Where a robot's harness leaves the turret, a removable cover must close the cable box and carry the conduit. From the lower rear corner of the box's flat face, the face has corners at (0, 0), (169, 0), (122, 101) and (0, 85) mm, rounded to radii of 14, 16, 8 and 8 mm in that order, and M4 threads at (9, 9), (154, 9), (114, 91) and (8, 78); a foam seal lies in a rebate in that face. A steel conduit socket with a 36.8 mm pilot, 3 mm long, belongs at (83, 51), and just below it, on the inside, a steel clamp tab 6 mm thick, on two feet 11 mm wide and 40 apart, both joined to the cover for good; the harness loop tugs at them as the arm moves, water jets strike the outside, and 400 are wanted yearly.

The socket and the tab are steel and must stay on, so I make the cover of a steel that welds easily: S235, 3 mm thick. The thickness suits three things. It matches the socket's pilot, it stays flat over a soft foam seal with only four screws, and it takes an M4 countersink. That sinks 2.2 mm deep, so the heads lie flush and 0.8 mm of straight hole remains under them. A hole over the thread at (154, 9) would miss this: the rounded corner leaves 3.7 mm from its centre to the edge, and the countersink, 4.5 mm in radius, would break out by 0.8 mm. So I put this hole at (151, 11), which leaves 2.8 mm of steel round the countersink, and ask the box's designer to move the thread there too, 3 mm back and 2 mm up. This must be settled before the plate is made: the hole gives its screw only 0.25 mm of play to each side, so it can't reach the thread at (154, 9).

The outline repeats the face of the box, with rounded corners of 8 to 16 mm, so no edge stands out to catch the moving conduit. A 37 mm hole locates the socket with 0.2 mm of play before it is welded. The tab has only a plain surface to stand on, so nothing else pierces the plate.

Everything lies in one plane, so laser cutting gives the whole shape and no bending follows. Countersinking comes next, and paint only after welding.

The model, in CadQuery:

```python
"""Side plate. x runs forward and y up; the lower rear corner of the box's face is at (-129, 195).
The plate lies on the box at z = 0, and its outside is at z = 3."""

import cadquery as cq

CLEAR = {3: 3.4, 4: 4.5, 5: 5.5, 6: 6.6, 8: 9, 10: 11}
SUNK = 2.24              # ISO 10642: head diameter over thread diameter

SIDE_PLATE_T = 3
SIDE_BOX = [(-129, 195, 14), (40, 195, 16), (-7, 296, 8), (-129, 280, 8)]
SIDE_SCREWS = [(-120, 204), (22, 206), (-15, 286), (-121, 273)]  # the second keeps its countersink inside the rounded corner
CONDUIT_AT = (-46, 246)
BOSS_PILOT_D = 37

plate = cq.Workplane("XY").polyline([(x, y) for x, y, _ in SIDE_BOX]).close().extrude(SIDE_PLATE_T)
for x, y, radius in SIDE_BOX:
    corner = cq.selectors.NearestToPointSelector((x, y, SIDE_PLATE_T / 2))
    plate = plate.edges(corner).fillet(radius)

plate = (
    plate.faces(">Z").workplane(origin=(0, 0, SIDE_PLATE_T))
    .pushPoints([CONDUIT_AT]).hole(BOSS_PILOT_D)
    .pushPoints(SIDE_SCREWS).cskHole(CLEAR[4], 4 * SUNK, 90)
)

result = plate
```
